At the head of a belt lift, two idler pulleys sit on the ends of a 40 mm shaft, outside its two bearings. A screw in each shaft end pulls its pulley inward against the bearing's inner ring, with up to 20 kN. Nothing stands between the two inner rings yet, so that force would go through the balls. Give it another way.

From the middle of the shaft, the inner rings' faces are nominally 51 mm out on either side; the true gap varies with the welded hangers and is measured at assembly. The rings are 53 outside at that face. Each bearing hangs on a plate with a hole of 58, which the part passes through. It turns with the shaft at about 40 rpm. One per machine, 20 a year.

A tube between the inner rings carries the clamping force past the balls. It is turned from C45 hollow bar and faced to the gap that the fitter measures, nominally 102. Too long, it would push the bearings apart; too short, it would do nothing.

It is turned 104 long, which serves a gap up to 2 over nominal. A sleeve of 102 would leave nothing to face off, and would be too short wherever the hangers stand wider than nominal. The fitter faces one end only, and chamfers that end again by 0.5.

The outside is 52, just inside the ring's 53, so it touches only the inner ring. It also runs 3 clear in the hanger's hole. The bore of 40.5 slides over the 40 shaft with 0.25 a side and needs no fit, since only the end faces work.

With edges chamfered by 0.5, each face is a ring from 41.5 to 51, or 690 mm². 20 kN on that is 29 MPa, far below what C45 bears.

The part in build123d (millimetres):

```python
"""Idler sleeve. Stands between the two inner rings, so that the end screws clamp the idlers without loading the balls. It is faced to their measured gap."""

import math
from build123d import *

LEAD_IN = 1
SHAFT = 40
UNIT_H = 51
UNIT_SUNK = 2
PULLEY_X = 100
HANGER_X = PULLEY_X - UNIT_H
SLEEVE_D, SLEEVE_BORE = 52, SHAFT + 0.5
STOCK = 2  # at one end, which is faced to the measured gap and then chamfered again


def run_of(points, closed):
    """Lines through (x, y) or (x, y, corner radius)."""
    spots, marks = [Vector(p[0], p[1]) for p in points], []
    for k, point in enumerate(points):
        here = spots[k]
        if len(point) < 3:
            marks.append((here,))
            continue
        a, b = (spots[k - 1] - here).normalized(), (spots[(k + 1) % len(spots)] - here).normalized()
        half = math.radians(a.get_angle(b)) / 2
        leg = point[2] / math.tan(half)
        marks.append((here + a * leg, here + (a + b).normalized() * point[2] * (1 / math.sin(half) - 1), here + b * leg))
    lines = [Edge.make_line(a[-1], b[0]) for a, b in zip(marks, marks[1:] + marks[:closed]) if (a[-1] - b[0]).length > 1e-6]
    return lines + [Edge.make_three_point_arc(*m) for m in marks if len(m) == 3]


def outline(*points):
    return Face(Wire(run_of(points, True)))


def half_section(*steps, bore=()):
    """A turned piece from its steps (diameter, from, to), outside and inside, with a lead-in on every edge that stands out."""
    points = [(d / 2, z) for d, *ends in steps for z in ends]
    points += [(d / 2, z) for d, *ends in bore for z in ends][::-1] or [(0, steps[-1][2]), (0, steps[0][1])]
    spots, shape = [Vector(*p) for p in points], []
    for k, here in enumerate(spots):
        a, b = spots[k - 1] - here, spots[(k + 1) % len(spots)] - here
        size = LEAD_IN if min(a.length, b.length) > 6 else LEAD_IN / 2
        shape += [here + a.normalized() * size, here + b.normalized() * size] if here.X and a.cross(b).Z < 0 and min(a.length, b.length) > 1.2 else [here]
    return Plane.XZ * outline(*((p.X, p.Y) for p in shape))


end = HANGER_X + UNIT_SUNK
with BuildPart() as sleeve:
    revolve(half_section((SLEEVE_D, -end, end + STOCK), bore=[(SLEEVE_BORE, -end, end + STOCK)]))

result = sleeve.part
```
